A robot's two eyelids blink together on one hub. This part carries the hub between the eyes; 100 a year.

Datum: front top edge of the shelf behind it, on the face's centre line.
- Lid axis: level, across the face, 20 mm ahead and 2 mm below.
- It turns on a 2 mm pin in two bronze bushes, 4 mm outside and 3 mm long.
- The hub leaves a gap of 8 mm for the part. A 4 mm bar joins the hub's halves, 7 mm from the axis. With the lids open it lies almost straight above the axis, and it swings forward and down by 45° as they shut.
- The shelf is nylon, 4 mm thick, with pilot holes for 2.2 mm screws 4 mm behind the edge and 12.5 mm to each side. The eye servo's lug lies on it from 8 mm behind the edge.
- The lid servo's rod pulls with up to 15.5 N, backward and 28° upward.

So small a part, with an arm, a hub and a foot in different planes, is laser sintered in PA12 and needs no tool.

The arm is 7.5 mm wide, which leaves 0.25 mm at each side in the hub's gap. It ends in an 8 mm round eye. The bar that swings round it has a radius of 2 mm and stands 7 mm from the axis, so 1 mm stays free. One straight 4.1 mm hole takes both bushes from the sides. They are bonded in on their pin, which lines them up.

At the back the arm is 6 mm deep and butts against the shelf's front edge, so a push downward is borne there. The foot, 32 mm wide and 2 mm thick, lies on the shelf under two screws. It reaches 7.5 mm back, 0.5 mm short of the eye servo's lug.

An upward pull is the worst case: 15.5 N × sin 28° × 20 mm = 0.146 N m on a section of 7.5 × 2 mm, about 29 MPa. Sintered PA12 bears some 45.

The model, in CadQuery:

```python
"""Lid bracket, drawn in its place in the robot: -y is ahead, and the brief's datum lies at x = 0, y = -20, z = 1587."""

import cadquery as cq

SIDES = (1, -1)  # left, right
CLEAR = {2: 2.4, 3: 3.4, 4: 4.5, 5: 5.5, 6: 6.6, 8: 9, 10: 10.5}  # clearance holes
GLUE_GAP = 0.1


def mirrored(*points):
    """Each point, and its twin on the right."""
    return [(s * x, *rest) for x, *rest in points for s in SIDES]


EYE_Y = -40
EYE_Z = 1585
CARRIER_T = 4
CROSSBAR_Y = -20
PIVOT_D = 2
PIVOT_BUSH = (4, PIVOT_D + 0.03, 3)  # bonded in line on their pin; the lids rock 0.12 at the eyes
BUSH_SEAT = PIVOT_BUSH[0] + GLUE_GAP
BRACKET_SCREWS, BRACKET_T, BRACKET_W = mirrored((12.5, -16)), 2, 7.5

foot = EYE_Z + CARRIER_T / 2
plate = (
    cq.Workplane("XY")
    .workplane(offset=foot)
    .moveTo(0, CROSSBAR_Y + 7.5 / 2)
    .rect(32, 7.5)
    .pushPoints(BRACKET_SCREWS)
    .circle(CLEAR[2] / 2)
    .extrude(BRACKET_T)
)
bracket = (
    cq.Workplane("YZ")
    .polyline([(EYE_Y, EYE_Z - 3), (CROSSBAR_Y, EYE_Z - 2), (CROSSBAR_Y, foot + BRACKET_T), (EYE_Y, EYE_Z + 3)])
    .close()
    .extrude(BRACKET_W / 2, both=True)
    .moveTo(EYE_Y, EYE_Z)
    .circle(4)
    .extrude(BRACKET_W / 2, both=True)
    .moveTo(EYE_Y, EYE_Z)
    .circle(BUSH_SEAT / 2)
    .cutThruAll()
    .union(plate)
)

result = bracket
```
